A servo reads its own angle through this tiny link between its output gear and a potentiometer. Any play between them becomes an error in the arm's position.

Take the underside of the gear, on the shaft axis, as datum. The gear has a pocket there, 2.2 mm deep and 2.97 mm across, with a flat 1.235 mm from the axis. The potentiometer's steel shaft enters from the same side and reaches 2.0 mm in. It is 1.4 mm across, with a flat 0.45 mm from the axis. Both flats must face the same way, and the link must not go in at a wrong angle. The link is pushed into the gear first, then the gear goes down over the shaft, which can't be seen at that moment. The only load is the potentiometer's friction. 80,000 a year.

Play is the whole problem. The shaft's flat is only 1.07 mm wide, so a gap of 0.05 mm there lets it turn 0.05 / 0.54, about 5 degrees. Moulding can't hold a fit that close on size alone.

So the fit makes itself. The part is a flatted bush, 3.0 mm outside and 2.2 long, about 1% tight in the pocket and on the shaft. Each of its two flats carries a pair of fine ribs that stand 0.09 mm into the neighbour and are crushed on assembly. PA6 is tough enough to give there without cracking.

The outer flat lets it into the pocket at one angle only, which also sets the inner one. A 0.4 mm chamfer leads it into the gear, and a wide mouth on the other end finds the hidden shaft.

CAD program (OpenSCAD, mm):

```openscad
// Coupler. It fits the output gear's pocket one way only, which squeezes it on to the potentiometer's flat: the angle is read without play.

$fn = 96;
eps = 0.01;

LEAD_IN = 0.3;
POT_SHAFT = 1.4;
POT_FLAT = 0.25;
// flatted bush between output gear and potentiometer, 1% tight in each
COUPLER = 3;
COUPLER_FLAT = 0.25;
COUPLER_LONG = 2.2;
COUPLER_GRIP = 0.01;
// two ribs on each of its flats, which are crushed by this much
CRUSH_RIB = 0.4;
CRUSH = 0.09;

pocket = COUPLER * (1 - COUPLER_GRIP) / 2 - COUPLER_FLAT;


// Round pins or holes without draft.
module pins(places, d) {
    for (p = places) translate(p) circle(d = d);
}

// Lead-in of 45 degrees on a bore of diameter d whose mouth lies at z = 0; it reaches up to deep.
module funnel(d, deep) {
    translate([0, 0, -eps])
        cylinder(r1 = d / 2 + deep + eps, r2 = d / 2, h = deep + eps);
}

// What a chamfer takes off the upper end, at z, of a shaft, pinion or spline of diameter d.
module end_chamfer(d, z, size) {
    rotate_extrude()
        polygon([
            [d / 2 - size - eps, z + eps],
            [d / 2 + 0.1, z - size - 0.1],
            [d / 2 + 0.1, z + eps]
        ]);
}

module flatted(d, flat = POT_FLAT) {
    difference() {
        circle(d = d);
        translate([d / 2 - flat, -d / 2]) square(d);
    }
}

module coupler_mouth() {
    funnel(POT_SHAFT - 2 * LEAD_IN - 0.1, 2 * LEAD_IN);
}

module coupler() {
    difference() {
        linear_extrude(COUPLER_LONG)
            difference() {
                union() {
                    flatted(COUPLER, COUPLER_FLAT);
                    pins([for (side = [-1, 1]) [pocket + CRUSH - CRUSH_RIB / 2, side * 0.4]], CRUSH_RIB);
                }
                difference() {
                    flatted(POT_SHAFT * (1 - COUPLER_GRIP));
                    pins([for (side = [-1, 1]) [POT_SHAFT / 2 - POT_FLAT - CRUSH + CRUSH_RIB / 2, side * 0.3]], CRUSH_RIB);
                }
            }
        end_chamfer(COUPLER, COUPLER_LONG, LEAD_IN + 0.1);
        coupler_mouth();
    }
}

coupler();
```
